This part ends the 350-degree travel of a display rotator. It turns with the large belt wheel, directly under the belt.

Measured from the turning axis:
- It centres on a step 69.6 mm across and 3 mm high, and is held by four M3 countersunk screws at radius 42 mm. Those sit at 45, 135, 225 and 300 degrees from the stopping feature, anticlockwise seen from above.
- Two switch rollers, 3.5 degrees either side of the dowel, near edges at radius 68.2 mm, trip when pressed out 1.9 mm and allow 3.1 mm.
- A fixed 4 mm dowel at radius 67 mm is the last stop, met at least 1 degree beyond either end of travel.
- Two brake pads, 8 mm wide, rub on the underside at radius 54 mm with 14 N each.
- The belt's back runs at 117 mm diameter and needs guiding from below.
- Worst torque against the dowel is 12 N m.

Yearly need: 300, for dry rooms.

One flat disc can do all four jobs: cam, stop, brake track and belt flange. It is cut by laser from 3 mm S355, countersunk, tumbled and zinc plated.

At 124 mm across, it stands 3.5 mm beyond the belt's back and still clears the dowel by 3 mm. A single nose, 4 mm wide, reaches radius 71 mm. That presses a roller by up to 2.8 mm, between the 1.9 mm that trips it and the 3.1 mm it allows.

Nose and dowel meet when their centres are 4 mm apart, or 3.4 degrees at radius 67 mm. That leaves 353.2 degrees, so contact comes 1.6 degrees beyond each end.

At the dowel, 12 N m is 179 N, acting 5 mm from the nose's root: 179 × 5 / 8 mm³ = 112 MPa. Fillets of 2 mm ease that corner.

The countersinks lie inside the pads' track, and the uneven screw pattern allows only one position.

The model, in build123d:

```python
"""Cam disc. The cam points along x. The disc is also the belt's lower flange and the friction pads' track."""

import math
from build123d import *

THICK = 3
CLEARANCE = {2: 2.4, 3: 3.4, 4: 4.5, 5: 5.5, 6: 6.6}
DISC_D, DISC_BORE, CAM_W, CAM_R = 124, 70, 4, 69  # the cam's width and the centre of its round tip
DISC_SCREW_R, DISC_SCREWS_AT = 42, (45, 135, 225, 300)  # uneven, so that the cam is clocked
COUNTERSINK_D = 6.9


def polar(radius, azimuth):
    return radius * math.cos(math.radians(azimuth)), radius * math.sin(math.radians(azimuth))


DISC_SCREWS = [polar(DISC_SCREW_R, a) for a in DISC_SCREWS_AT]

with BuildPart() as disc:
    with BuildSketch() as outline:
        Circle(DISC_D / 2)
        SlotCenterPoint((DISC_D / 2, 0), (CAM_R, 0), CAM_W)
        fillet([v for v in outline.vertices() if 0 < v.X < DISC_D / 2], 2)
        Circle(DISC_BORE / 2, mode=Mode.SUBTRACT)
    extrude(amount=THICK)
    with Locations(*[Pos(x, y) * Rot(180, 0, 0) for x, y in DISC_SCREWS]):
        CounterSinkHole(CLEARANCE[3] / 2, COUNTERSINK_D / 2, counter_sink_angle=90)

result = disc.part
```
